Please close the service opening in the side of a robot's wrist housing, behind which a motor sits. The housing has a machined face 74 mm wide and 76 mm high, with 5 mm corners. The opening in its middle is 44 by 56 mm. Four M4 threads, 9 mm deep, stand around it at 58 mm across and 64 mm up and down, centred on the opening. A 2 mm foam gasket goes in between and is squeezed to about 1.4 mm. The wrist swings quickly at the end of a two-metre arm, so weight counts, and the air carries dust and coolant mist. No load beyond the gasket's push and the odd knock. We need 200 a year.

Nothing here needs a formed shape, so the cover is a flat plate, cut by laser from 2 mm 5052 sheet and painted. Aluminium is about a third of steel's weight, and it stands up to coolant if the paint is chipped. With screws only 58 and 64 mm apart, 2 mm stays flat enough to press soft foam evenly.

I make it 69 by 74 mm with 3 mm corners. That sets it back 2.5 mm at the sides and 1 mm at top and bottom, so no edge stands out past the housing to catch. It still overlaps the opening by 12.5 and 9 mm, which is the gasket's band. The four holes are 4.5 mm, wide enough to forgive the threads' positions, with about 3 mm of metal left outside them.

CAD program (CadQuery, mm):

```python
"""Wrist cover."""

import cadquery as cq

CLEARANCE = {3: 3.4, 4: 4.5, 5: 5.5, 6: 6.6, 8: 9, 10: 11, 12: 13.5, 16: 17.5}
SHEET = 2
TILT_WINDOW = (74, 76)
TILT_WINDOW_SCREWS = (58, 64)

thickness = SHEET

result = (
    cq.Workplane("XY")
    .rect(TILT_WINDOW[0] - 5, TILT_WINDOW[1] - 2)
    .extrude(thickness)
    .edges("|Z")
    .fillet(3)
    .faces(">Z")
    .workplane(origin=(0, 0, thickness))
    .rarray(*TILT_WINDOW_SCREWS, 2, 2)
    .hole(CLEARANCE[4])
)
```
